- One row of imitation tiles on a kiosk's roof, at the place where a sign's three legs are screwed down.
- Datum: the middle of the row, on the line of the tile tips; distances run up the slope.
- The roof is 1,430 mm wide, with 14 tiles to a row. Rows follow each other every 54 mm, shifted by half a tile, and are glued where they overlap.
- A steel tube lies underneath, centred at 39 mm. Screws of 4.2 mm go into it at 180 and 530 mm left and right.
- Leg screws of the same size: at -379, -361, -77, -59, 272 and 290 mm.
- Sun under a canopy, and a temperature range of 35 K.
- Yearly need: 200.

Heat decides how this strip is held. ASA grows about 0.08 mm per metre and kelvin more than steel, so at the outermost screw, 530 mm out, 35 K moves it by 1.5 mm. All ten screw holes are therefore slots, 8.5 × 4.5 mm, which allow about 2 mm each way.

I choose ASA because it keeps its colour in daylight, and cut the row in one piece from 4 mm sheet. Fourteen separate tiles would mean fourteen things to align.

The lower edge has scallops 22 mm deep, one for each 102 mm tile. The strip is 82 mm deep, so it reaches 28 mm past the next row's tips, and still 6 mm past the notches between them, which gives the glue its area. The outline and the slots are milled, not cut by laser: ASA contains acrylonitrile, and under a laser its edges melt and it gives off hydrogen cyanide. A 3 mm cutter leaves a radius of 1.5 mm in the notches, which does no harm. Between the tiles a 0.5 mm cutter engraves lines 0.5 mm wide and 0.3 mm deep, in the same clamping as the outline.

The part in build123d (millimetres):

```python
"""Sign course."""

import math
from build123d import *

CLEAR = {2.5: 2.9, 3: 3.4, 4: 4.5, 5: 5.5, 6: 6.6, 8: 9}  # ISO 273 clearance holes
BADGE_AT = (-370, 2160)
ROOF_HALF = 715
COURSES, COURSE, TILES, TILE_T, TILE_SAG = 9, 54, 14, 4, 22
EAVE_OVER = 2
TILE_LAP = 28
TILE_JOINT = (0.5, 0.3)  # engraved between the tiles of a course, wide and deep
PURLIN_COURSES = (2, 8)
PURLIN_AT = 39
PURLIN_SCREWS = (-530, -180, 180, 530)
TILE_SLIP = 2  # each way in the screw slots; 35 K moves the outer ones by 1.5
LEG_XS = (BADGE_AT[0], -68, 281)
LEG_SCREWS = (-9, 9)


def plan(z=0):
    """Sketch in x and y; the normal points up."""
    return Plane.XY.offset(z)


def outline(*corners):
    """A face through corners (x, y) or (x, y, radius)."""
    points, turns = [Vector(c[0], c[1]) for c in corners], []
    for k, corner in enumerate(corners):
        here = points[k]
        back, on = (points[k - 1] - here).normalized(), (points[(k + 1) % len(points)] - here).normalized()
        radius, half = corner[2] if len(corner) > 2 else 0, math.radians(back.get_angle(on)) / 2
        leg = radius / math.tan(half)
        turns.append((here + back * leg, here + (back + on).normalized() * (radius / math.sin(half) - radius) if radius else None, here + on * leg))
    edges = []
    for (start, crown, end), following in zip(turns, turns[1:] + turns[:1]):
        if crown is not None:
            edges.append(Edge.make_three_point_arc(start, crown, end))
        if (following[0] - end).length > 1e-6:
            edges.append(Edge.make_line(end, following[0]))
    face = Face(Wire(edges))
    return face if face.normal_at().Z > 0 else -face


def rect(left, right, low, high, radius=0):
    return outline((left, low, radius), (right, low, radius), (right, high, radius), (left, high, radius))


def centred(wide, high, radius=0, at=(0, 0)):
    return rect(at[0] - wide / 2, at[0] + wide / 2, at[1] - high / 2, at[1] + high / 2, radius)


def circle(d, at=(0, 0)):
    return Face(Wire.make_circle(d / 2, Plane((at[0], at[1], 0))))


def pad(plane, sketch, depth, mode=Mode.ADD):
    """Extrudes a sketch, or a list of them, along the plane's normal."""
    faces = [plane * face for item in (sketch if isinstance(sketch, list) else [sketch]) for face in item.faces()]
    extrude(faces, amount=abs(depth), dir=plane.z_dir * math.copysign(1, depth), mode=mode)


def pocket(plane, sketch, depth):
    pad(plane, sketch, depth, Mode.SUBTRACT)


def holes(plane, points, d, depth):
    pocket(plane, [circle(d, p) for p in points], depth)


LEG_SCREW_XS = [x + dx for x in LEG_XS for dx in LEG_SCREWS]
TILE_WAY_D = 8


def tile_joints(k):
    """Each runs up from between two scallops to the tip of the tile above."""
    wide = 2 * ROOF_HALF / TILES
    return [(-ROOF_HALF + wide * (n - 0.5 * (k % 2)), TILE_SAG + 2 if k else 0, COURSE - 1) for n in range(1, TILES + k % 2)]


k = PURLIN_COURSES[0]
screws = (*PURLIN_SCREWS, *LEG_SCREW_XS)
ways = ()

wide, deep = 2 * ROOF_HALF / TILES, COURSE + TILE_LAP * (k < COURSES - 1)
radius = (wide**2 / 4 + TILE_SAG**2) / (2 * TILE_SAG)
tips = [circle(2 * radius, (-ROOF_HALF + wide * (n + 0.5 * (k % 2) - 0.5), radius)) for n in range(TILES + 2)]
strip = rect(-ROOF_HALF, ROOF_HALF, -EAVE_OVER, deep)
with BuildPart() as part:
    pad(plan(), strip & (rect(-ROOF_HALF, ROOF_HALF, TILE_SAG + 8, deep) + tips) if k else strip, -TILE_T)
    pocket(plan(), [rect(x - TILE_JOINT[0] / 2, x + TILE_JOINT[0] / 2, low, high) for x, low, high in tile_joints(k)], -TILE_JOINT[1])
    if screws:
        pocket(plan(), [centred(CLEAR[4] + 2 * TILE_SLIP, CLEAR[4], CLEAR[4] / 2, (x, PURLIN_AT)) for x in screws], -TILE_T)
    if ways:
        holes(plan(), ways, TILE_WAY_D, -TILE_T)

result = part.part
```
